Low down in a four-legged bar stool, a front and a rear footrail need a tie between them, so that the legs cannot spread fore and aft.

- The footrails' inner faces are 330 mm apart at 216 mm above the floor. Each leans 4°, so the gap narrows upward.
- At mid-length, each footrail has an upright round-ended mortise, 20 high, 10 wide and 15.5 deep, centred at 216 mm.
- The footrails are 38 mm high, and the tie should not stand above them.
- People will step on it: allow 1,000 N down at its middle.
- It gets scuffed by shoes and wiped with damp cloths.
- One per stool, 500 stools a year.

As a tie it is hardly loaded; a foot on the middle sets the section. 1,000 N over 330 mm gives 83 Nm. A beech bar 28 high and 20 thick, standing on edge, sees 32 MPa, about a third of what the wood bears. It also stays 5 mm lower than the footrails' upper edges.

Each end has a 15 mm tenon that fills the mortise less 0.15 mm for glue. Half the foot's load on a tenon of 20 × 10 is just under 3 MPa in shear. The shoulders are cut at 4°, to close against the leaning footrails along their whole height.

The bar is sawn from moulded stock with 2 mm eased edges, and the tenons are routed with round edges to match the mortises. Varnish protects it from damp cloths.

CAD program (OpenSCAD, mm):

```openscad
// Centre stretcher, lying along X with Z up; the origin is at the bar's middle, 216 mm above the floor.

$fn = 96;

EASE = 2; // radius of eased edges
TENON_T = 10; // round-edged tenons with chamfered tips
TENON_L = 15;
TENON_LEAD = 1;
GLUE_PLAY = 0.15;
CENTRE_TENON = 20;
BASE_H = 670;
BASE_TOP = 325;
SPLAY = 4;
LEG = 38;
RAIL_T = 20;
CENTRE_H = 28;
STRETCHER_Z = 216;
SLOPE = tan(SPLAY);
EPS = 0.01;

// From the middle of the stool to a leg's axis, along X or Y, at height z.
function spread(z) = (BASE_TOP - LEG) / 2 + (BASE_H - z) * SLOPE;

half = spread(STRETCHER_Z) - RAIL_T / 2 / cos(SPLAY);

// Eased bar, its ends cut to the splay of the legs.
module bar() {
    reach = CENTRE_H / 2 + 1; // the end cuts run past the bar's top and bottom
    top = half - reach * SLOPE;
    bottom = half + reach * SLOPE;

    intersection() {
        rotate([90, 0, 90])
            linear_extrude(2 * bottom, center = true)
                offset(r = EASE) offset(delta = -EASE)
                    square([RAIL_T, CENTRE_H], center = true);
        rotate([90, 0, 0])
            linear_extrude(RAIL_T + 2, center = true)
                polygon([
                    [-bottom, -reach],
                    [bottom, -reach],
                    [top, reach],
                    [-top, reach],
                ]);
    }
}

// Tenon square to the shoulder at the +X end.
module tenon() {
    width = CENTRE_TENON - GLUE_PLAY;
    thickness = TENON_T - GLUE_PLAY;

    translate([half, 0, 0])
        rotate([0, 90 - SPLAY, 0])
            hull()
                for (side = [-1, 1])
                    translate([side * (width - thickness) / 2, 0, 0]) {
                        translate([0, 0, -EPS])
                            cylinder(h = TENON_L - TENON_LEAD + EPS, d = thickness);
                        translate([0, 0, TENON_L - TENON_LEAD])
                            cylinder(h = TENON_LEAD, r1 = thickness / 2, r2 = thickness / 2 - TENON_LEAD);
                    }
}

union() {
    bar();
    tenon();
    mirror([1, 0, 0]) tenon();
}
```
